Methanol with an internal standard has to be blown as a fine mist onto a blood spot. The card lies flat; heights count from its plane.

Liquid comes through a bought needle of 0.6 mm outside diameter, in a 1/4-28 nut with 5.5 mm of thread. The needle reaches 38 below the mouth of its port. Air comes from the side by an M5 elbow with 3 mm of thread and a gasket 8 across. A horizontal sheet, 3 thick with a hole of 10.2, has its underside at height 30 and carries the part.

The card passes below in jaws that rise to 4.3, and no part of the nozzle may come lower than that. It must be possible to hold the part with a spanner. 40 a year.

Air should leave as a ring round the needle. A bore of 1 round the 0.6 needle leaves 0.2 all round, or 0.50 mm². That bore is only 5.4 long; above it a bore of 3.2 brings the air.

The tip stands at height 5, which clears the jaws, and the needle's 38 then put the port's mouth at 43. The body is turned from 316, which bears the solvent, and is passivated. It tapers to 3 at the tip.

A shoulder of 16 meets the sheet from below. An M10 x 1 stem goes through it and takes a thin nut. The needle's port sits inside the stem, so nothing else is needed above. The thread's relief lies below that port, where the wall is still 2.6.

Two flats, 13 apart, take the spanner. Each is 9.3 wide, so one also seats the air elbow's gasket; its M5 thread is 4 deep and opens into the 3.2 bore.

CAD program (CadQuery, mm):

```python
"""Spray nozzle."""

import cadquery as cq

CORE = {2.5: 2.05, 3: 2.5, 4: 3.3, 5: 4.2, 6: 5, 8: 6.8, 10: 8.5}
FINE, FINE_PITCH = 10, 1  # M10 x 1, for thin nuts
LOW_PORT = 6.35
AIR_PORT = 5  # M5 air port
SPRAY_Z = 30
NOZZLE_TIP, NOZZLE_D, NOZZLE_FLATS, NOZZLE_TOP, NOZZLE_AIR_Z = 5, 16, 13, 43, 23


def turned(*points):
    """Revolves an outline of (diameter, z) about z."""
    outline = [(d / 2, z) for d, z in points]
    return cq.Workplane("XZ").polyline(outline).close().revolve(360, (0, 0), (0, 1))


def threaded_stem(d, pitch, shoulder, end):
    """The outline of a thread with its relief and its chamfer, from a shoulder up."""
    relief = d - 1.6 * pitch
    return [(relief, shoulder), (relief, shoulder + 2), (d, shoulder + 2), (d, end - 0.8 * pitch), (relief, end)]


def make_spray_nozzle():
    """Air from the side port leaves round the needle at the tip."""
    body = turned(
        (0, NOZZLE_TIP), (3, NOZZLE_TIP), (8, NOZZLE_TIP + 5), (8, 16), (NOZZLE_D, 16), (NOZZLE_D, SPRAY_Z),
        *threaded_stem(FINE, FINE_PITCH, SPRAY_Z, NOZZLE_TOP),
        (0, NOZZLE_TOP),
    )
    bore = turned(
        (0, NOZZLE_TIP), (1, NOZZLE_TIP), (1, NOZZLE_TIP + 5.35), (3.2, NOZZLE_TIP + 6),
        (3.2, NOZZLE_TOP - 9), (5.5, NOZZLE_TOP - 9),
        (5.5, NOZZLE_TOP - 7), (LOW_PORT, NOZZLE_TOP - 7),
        (LOW_PORT, NOZZLE_TOP), (0, NOZZLE_TOP),
    )
    # flats for a spanner, and for the air elbow's gasket
    flat_x = (NOZZLE_FLATS + NOZZLE_D) / 2
    flats = (
        cq.Workplane("XY", origin=(0, 0, NOZZLE_TIP))
        .pushPoints([(-flat_x, 0), (flat_x, 0)])
        .rect(NOZZLE_D, NOZZLE_D)
        .extrude(SPRAY_Z - 2 - NOZZLE_TIP)
    )
    air_core = cq.Workplane("YZ", origin=(0.5, 0, NOZZLE_AIR_Z)).circle(CORE[AIR_PORT] / 2).extrude(NOZZLE_D - 0.5)
    air_thread = cq.Workplane("YZ", origin=(2.5, 0, NOZZLE_AIR_Z)).circle(AIR_PORT / 2).extrude(NOZZLE_D - 2.5)
    return body.cut(bore).cut(flats).cut(air_core).cut(air_thread)


result = make_spray_nozzle()
```
